Two hundred times a year we fit a pinion to a gearbox that turns a robot's body round a fixed gear of 96 teeth, module 3, at 180 mm between centres. The gearbox has a 40 mm h6 shaft with a 12 × 8 × 45 key; measuring up from the shaft's tip, the gear's teeth lie from 0.5 to 32.5 mm and the gearbox's pilot begins at 54.5 mm. Gearbox and pinion go in together from above through an 86 mm hole, the peak torque is 400 N m in either direction, and the mesh runs in grease.

At 180 mm centres the pinion needs 24 teeth, and its 78 mm outside passes the 86 mm hole with 4 mm all round. The peak tooth force is 400 / 0.036 = 11.1 kN, which bends a tooth with 11,100 / (32 × 3 × 0.337) = 340 MPa. That calls for 42CrMo4 with induction-hardened teeth.

The toothed part is 34 mm long, so it covers the gear's 32 mm face at both ends. A plain hub, 58 mm across, carries on to 52 mm and stops 2.5 mm short of the gearbox. It gives the key its full length: 400 / 0.02 = 20 kN on 33 × 3 mm of flank is 200 MPa at peak. Over the keyway's corners 8 mm of metal is left below the tooth roots.

An M8 set screw in the hub, a quarter turn from the key, keeps the pinion from sliding down the shaft. The blank is turned and hobbed, the keyway broached, and the bore ground last.

The model, in build123d:

```python
"""Waist pinion."""

import math
from collections import namedtuple
from build123d import *

LEAD_IN = 0.5
PITCH = {3: 0.5, 4: 0.7, 5: 0.8, 6: 1, 8: 1.25, 10: 1.5, 12: 1.75, 16: 2}
DRILL_POINT = 118
WAIST_MODULE = 3
PINION_TEETH = 24
WAIST_BACKLASH = 0.04
GEARBOX_SHAFT = 40
FLAT_KEY = (8, 5, 14)
Y = Vector(0, 1, 0)
Z = Vector(0, 0, 1)
CUT = Mode.SUBTRACT


def point(place, x=0, y=0, z=0):
    return (place * Pos(x, y, z)).position


def heading(place, x=0, y=0, z=1):
    return point(place, x, y, z) - place.position


def polar(radius, angle):
    return radius * math.cos(math.radians(angle)), radius * math.sin(math.radians(angle))


def corners_of(size, z=0, place=Location()):
    return [point(place, i * size[0] / 2, j * size[1] / 2, z) for i, j in ((1, 1), (-1, 1), (-1, -1), (1, -1))]


def outward(a, b):
    """The normal of the tangent from circle a to circle b, going round anticlockwise."""
    angle = math.atan2(b[1] - a[1], b[0] - a[0]) - math.acos((a[2] - b[2]) / math.dist(a[:2], b[:2]))
    return Vector(math.cos(angle), math.sin(angle))


def hull(circles, inset=0):
    """The face inside a band drawn round circles (x, y, radius), listed anticlockwise."""
    edges = []
    for before, this, after in zip(circles[-1:] + circles[:-1], circles, circles[1:] + circles[:1]):
        centre, radius, a, b = Vector(this[:2]), this[2] - inset, outward(before, this), outward(this, after)
        half = (math.degrees(math.atan2(b.Y, b.X) - math.atan2(a.Y, a.X)) % 360) / 2
        edges.append(Edge.make_three_point_arc(centre + a * radius, centre + a.rotate(Axis.Z, half) * radius, centre + b * radius))
        edges.append(Edge.make_line(centre + b * radius, Vector(after[:2]) + b * (after[2] - inset)))
    return Face(Wire(edges))


def rounded(width, height, radius, x=0, y=0):
    return [(x + i * (width / 2 - radius), y + j * (height / 2 - radius), radius) for i, j in ((1, 1), (-1, 1), (-1, -1), (1, -1))]


def outline(points):
    return Face(Wire.make_polygon([Vector(p) for p in points]))


def disc(d, x=0, y=0):
    return Face(Wire.make_circle(d / 2, Plane((x, y, 0))))


def lift(face, z0, z1, draft=0, mode=Mode.ADD, place=Location()):
    """Extrudes a face of the XY plane from z0 to z1; with draft it narrows on the way."""
    face = face.moved(place * Pos(0, 0, z0))
    extrude(face if face.normal_at().dot(heading(place)) * (z1 - z0) > 0 else -face, abs(z1 - z0), taper=draft, mode=mode)


def rod(d, z0, z1, mode=Mode.ADD, place=Location()):
    lift(disc(d), z0, z1, 0, mode, place)


def spin(points, mode=Mode.ADD, place=Location()):
    """Revolves a half section (radius, z) about the place's z."""
    revolve(outline([point(place, r, 0, z) for r, z in points]), Axis(place.position, heading(place)), mode=mode)


Holes = namedtuple("Holes", "points way d depth through pitch reamed sink pointed", defaults=(False,))  # a pointed sink ends in its drill's cone


def tapped(points, way, size, depth, through=False):
    d, pitch = size if isinstance(size, tuple) else (size, PITCH[size])
    return Holes([Vector(p) for p in points], Vector(way), d, depth, through, pitch, False, None)


def first_drill(holes):
    """Diameter and depth of the drill that goes ahead of a tap or reamer."""
    if holes.pitch:
        d = holes.d - holes.pitch
        return round(d + 0.01, 1) if d < 13 else round(2 * d) / 2, holes.depth + (0 if holes.through else 3 * holes.pitch)
    if holes.reamed:
        return round(holes.d - (0.2 if holes.d < 13 else 0.5), 1), holes.depth + (0 if holes.through else 0.5)
    return holes.d, holes.depth


def drill(*groups):
    cutters = []
    for holes in groups:
        sizes = {(holes.d, holes.depth + holes.through), holes.sink} | (set() if holes.through else {first_drill(holes)})
        cutters += [Solid.make_cylinder(d / 2, depth + 1, Plane(p - holes.way, z_dir=holes.way)) for d, depth in sizes - {None} for p in holes.points]
        if holes.pointed:
            r, depth = holes.sink[0] / 2, holes.sink[1]
            cutters += [Solid.make_cone(r, 0, r / math.tan(math.radians(DRILL_POINT / 2)), Plane(p + holes.way * depth, z_dir=holes.way)) for p in holes.points]
    add(cutters, mode=CUT)


Turned = namedtuple("Turned", "outer inner grooves recesses thread cones mouths", defaults=((), (), (), None, {}, {}))  # cones and mouths: at a z, the length and fall of a long lead-in


def steps(start, *runs):
    """Diameters along z: each run is (diameter, where it ends)."""
    return [(d, a, b) for (d, b), a in zip(runs, [start, *(b for _, b in runs)])]


def contour(piece, inside):
    """One side of a turned piece from its low end up, as (radius, z), with every outer edge chamfered."""
    runs, sign, points = (piece.inner if inside else piece.outer), (1 if inside else -1), []
    for k, (d, z0, z1) in enumerate(runs):
        for z, way, other, end in ((z0, 1, k - 1, 0), (z1, -1, k + 1, -1)):
            wall = piece.outer[end][0] - (piece.inner[end][0] if piece.inner else 0)
            drop = sign * (runs[other][0] - d) if 0 <= other < len(runs) else wall
            edge = min(LEAD_IN, math.floor(drop * 10 / 6) / 10, math.floor((z1 - z0) * 10 / 3) / 10) if d else 0
            length, fall = (piece.mouths if inside else piece.cones).get(z, (edge, edge))
            points += [(d / 2 + sign * fall, z), (d / 2, z + way * length)][::way] if drop > 0 and fall >= 0.2 else [(d / 2, z)]
    return points


def turn(piece):
    """Revolves a turned piece and sinks its grooves (outside) and recesses (inside)."""
    bore = contour(piece, True) if piece.inner else [(0, piece.outer[0][1]), (0, piece.outer[-1][2])]
    spin(contour(piece, False) + bore[::-1])
    for d, z0, z1 in piece.grooves:
        spin([(d / 2, z0), (d, z0), (d, z1), (d / 2, z1)], CUT)
    for d, z0, z1 in piece.recesses:
        rod(d, z0, z1, CUT)


KEYWAY_RADIUS = 0.25
KEY_SUNK = {(5, 5): 2.8, (6, 6): 3.5, (8, 5): 3.1, (10, 8): 5, (12, 8): 5}  # DIN 6885 keys, by width and height


def keyway(bore, key, z0, z1):
    """The keyway of a hub, on its +x side; flat keys have one on each side, with round corners."""
    top = keyway_top(bore, key)
    lift(hull(rounded(2 * top, key[0], KEYWAY_RADIUS)) if key == FLAT_KEY else outline(corners_of((top, key[0]), 0, Pos(top / 2, 0))), z0, z1, 0, CUT)


def keyway_top(bore, key):
    return bore / 2 - KEY_SUNK[key[:2]] + key[1] + 0.3


def involute(radius, pitch_radius, angle=20):
    """The angle by which a flank at radius lies behind its pitch point."""
    pressure = math.radians(angle)
    here = math.acos(min(1, pitch_radius * math.cos(pressure) / radius))
    return math.tan(here) - here - math.tan(pressure) + pressure


def spur_gap(module, teeth, backlash):
    """The face of one hobbed tooth gap, centred on +x."""
    r = module * teeth / 2
    radii = [r + module * k for k in (-1.25, -1.15, -1, -0.8, -0.5, 0, 0.5, 1, 1.2)]
    ease = [k * module * (1 + 8 / teeth) for k in (0.28, 0.08, 0.015)] + [0] * 6  # the root's fillet
    flank = [Vector(polar(p, math.degrees(math.pi / 2 / teeth + backlash / 2 / r + involute(p, r) - e / p))) for p, e in zip(radii, ease)]
    other = [Vector(p.X, -p.Y) for p in flank]
    return Face(Wire([Edge.make_line(other[0], flank[0]), Edge.make_spline(flank), Edge.make_line(flank[-1], other[-1]), Edge.make_spline(other[::-1])]))


def cut_teeth(gap, teeth, z0, z1):
    extrude([gap.moved(Location((0, 0, z0), (0, 0, 360 * k / teeth))) for k in range(teeth)], z1 - z0, dir=Z, mode=CUT)


PINION_OD = WAIST_MODULE * (PINION_TEETH + 2)
PINION_FACE = 34
PINION_LENGTH = 52
PINION_HUB = 58
PINION_KEY = (12, 8, 45)
PINION_SCREW_Z = 44
PINION = Turned(steps(0, (PINION_OD, PINION_FACE), (PINION_HUB, PINION_LENGTH)), steps(0, (GEARBOX_SHAFT, PINION_LENGTH)))
PINION_HOLES = tapped([(0, PINION_HUB / 2, PINION_SCREW_Z)], -Y, 8, (PINION_HUB - GEARBOX_SHAFT) / 2, True)

with BuildPart() as pinion:
    turn(PINION)
    cut_teeth(spur_gap(WAIST_MODULE, PINION_TEETH, WAIST_BACKLASH), PINION_TEETH, 0, PINION_FACE)
    keyway(GEARBOX_SHAFT, PINION_KEY, 0, PINION_LENGTH)
    drill(PINION_HOLES)

result = pinion.part
```
